A hood over a tiller's rotating input shaft needs a base that fixes it to the front of the gearbox. The gearbox offers a machined round boss 110 mm across, with four M8 tapped holes on a 92 mm circle, at 45° to the vertical, and a 72 mm shaft seal in its middle that must stay clear. The hood is 2 mm sheet and stands on the base's front face. Seen along the shaft its outside is half an octagon with flats 97 mm from the axis, and its sides run straight down to 60 mm below the axis. The base carries only the hood, about 1 kg, plus knocks and vibration, in mud and rain. One goes on each of 400 machines a year.

The load is small, so a flat sheet is enough: 3 mm mild steel, laser-cut, then welded to the hood and painted with it. At 3 mm it is half as thick again as the hood, which gives the weld and the four screws a firmer base.

Its outline follows the hood's outside, with flats at 97 mm and the lower edge 60 mm below the axis. The two edges finish flush, which also places the hood for welding.

The centre hole is 74 mm, 1 mm clear of the seal all round. Four 9 mm holes take the M8 screws. Between them and the centre hole 4.5 mm of metal is left, and the boss behind supports it.

The part in FreeCAD (millimetres):

```python
"""Guard plate."""

from math import cos, radians, sin, tan

import FreeCAD as App
import Part
from FreeCAD import Vector


def polar(radius, angle, about=(0, 0)):
    return about[0] + radius * cos(radians(angle)), about[1] + radius * sin(radians(angle))


def ring(circle, count, start=0, about=(0, 0)):
    return [polar(circle / 2, start + k * 360 / count, about) for k in range(count)]


CLEAR = {6: 6.6, 8: 9, 10: 11, 12: 13, 16: 17, 22: 22.5}
INPUT_SEAL = (35, 72, 8)
GUARD_BOLTS = ring(92, 4, 45)
GUARD_R = 96
GUARD_SKIRT = 60
GUARD_T = 2
GUARD_PLATE = 3


def guard_path(r):
    """Half an octagon on two skirts, about the input shaft."""
    corner = r * tan(radians(22.5))
    return [(-r, -GUARD_SKIRT), (-r, corner), (-corner, r), (corner, r), (r, corner), (r, -GUARD_SKIRT)]


points = [Vector(x, y, 0) for x, y in guard_path(GUARD_R + GUARD_T / 2)]
plate = Part.Face(Part.makePolygon(points + points[:1])).extrude(Vector(0, 0, GUARD_PLATE))

holes = [Part.makeCylinder((INPUT_SEAL[1] + 2) / 2, GUARD_PLATE)]
holes += [Part.makeCylinder(CLEAR[8] / 2, GUARD_PLATE, Vector(x, y, 0)) for x, y in GUARD_BOLTS]

result = plate.cut(holes)
Part.show(result)
```
